Keep grinding dust out of the turning seam of a robot joint. The seam is a flat gap of 0.8 mm between two aluminium barrels about 117 mm across. The still side carries a round collar of 110 mm that passes through the gap. The turning side begins at 112 mm and moves at up to 180°/s, through 350° at most. Whatever fills the gap must drag little and be cheap to renew, at 600 pieces a year.

A gap that turns slowly and sees dust rather than pressure does not need a lip seal. At 180°/s the edge rubs at 3.14 × 0.058 = 0.18 m/s, which felt bears easily.

The ring is 1 mm thick in a 0.8 mm gap, so it is squeezed by 0.2 mm and stays in touch with both faces when the seam runs slightly out of true. Its 110 mm bore sits on the collar, which centres it without glue. The outside is 116.4 mm, just inside the barrels, so no fibres stand out to catch spatter.

It is laser-cut from sheet. That needs no tool, and a new thickness can be tried the same day if the drag is too high.

CAD program (CadQuery, mm):

```python
"""Large felt ring."""

import cadquery as cq

D = 117  # barrel
SPIGOT = 110  # diameter; it stands inside the next housing's skirt
FELT = 1

result = cq.Workplane("XY").circle((D - 0.6) / 2).circle(SPIGOT / 2).extrude(FELT)
```
